- Function: the sliding member that sets the thigh length of a walking exoskeleton, 380 to 480 mm from hip axis to knee axis.
- Upper end, measured down from the hip axis: it turns in two 25 mm dry bushes between 103 and 146, under a floor at 102. An 8 mm lock pin crosses it sideways at 124.
- A collar is fixed to it by a 5 mm sideways pin at 153.
- Lower end: it slides in a 25 mm bore that reaches from 46 to 216 above the knee axis. A fixed 6 mm pin crosses this bore sideways, 182 above the knee axis. It must keep the tube from turning and stop it at both lengths.
- Load: fore-and-aft bending of 128 N m at the knee motor's peak, 177 when its brake slips; sideways bending of 153 N m when a limp patient stands on one leg. The leg should flex little.
- Used indoors, adjusted for each patient.
- 200 a year.

At the shortest setting the bore's lower end lies 334 mm below the hip. I end the tube at 328, so it is 225 mm long. At 480 mm it still has 64 mm in the bore.

The crossing pin runs in a slot through both walls, 6.1 mm wide, with its end centres 198 and 298 mm below the hip. Those are 182 less than the two end lengths, so the pin is key and end stop in one. The slot and the cross holes lie at the sides, where fore-and-aft bending hardly stresses the wall. Sideways bending does: beside the slot about 520 mm³ of section modulus is left, so 153 N m makes 295 MPa.

With an outside of 24.95 and a bore of 21 mm, the section modulus is about 750 mm³. That gives 170 MPa at the motor's peak and 235 at brake slip. Aluminium of this size would bend three times as far, so I take 42CrMo4.

It starts as precision tube, is faced, slotted and drilled, then ground centreless for 0.05 mm of play in the bushes and the bore, and blackened.

The part in CadQuery (millimetres):

```python
"""Thigh tube."""

import cadquery as cq

THIGH_RANGE = (380, 480)
RUNNING = 0.05  # comes off a shaft that turns or slides
LOCK_HOLE = 8.1
ROTATION_LOCK_Z = -124
TUBE_D, TUBE_BORE, TUBE_TOP, TUBE_END = 25, 21, -103, -328
COLLAR_Z = -153
KEY_Z = 182


def pocket(body, sketch):
    """Cuts a sketch on XZ through both walls of the tube."""
    return body.cut(sketch.extrude(TUBE_D, both=True))


tube = (
    cq.Workplane("XY", origin=(0, 0, TUBE_END))
    .circle((TUBE_D - RUNNING) / 2)
    .extrude(TUBE_TOP - TUBE_END)
    .edges("%CIRCLE")
    .chamfer(0.8)
    .faces(">Z")
    .workplane(origin=(0, 0, TUBE_TOP))
    .hole(TUBE_BORE)
)

tube = pocket(tube, cq.Workplane("XZ").center(0, ROTATION_LOCK_Z).circle(LOCK_HOLE / 2))
tube = pocket(tube, cq.Workplane("XZ").center(0, COLLAR_Z).circle(5 / 2))

shortest, longest = THIGH_RANGE
slot = (
    cq.Workplane("XZ")
    .center(0, KEY_Z - (shortest + longest) / 2)
    .slot2D(longest - shortest + 6.1, 6.1, 90)
)
result = pocket(tube, slot)
```
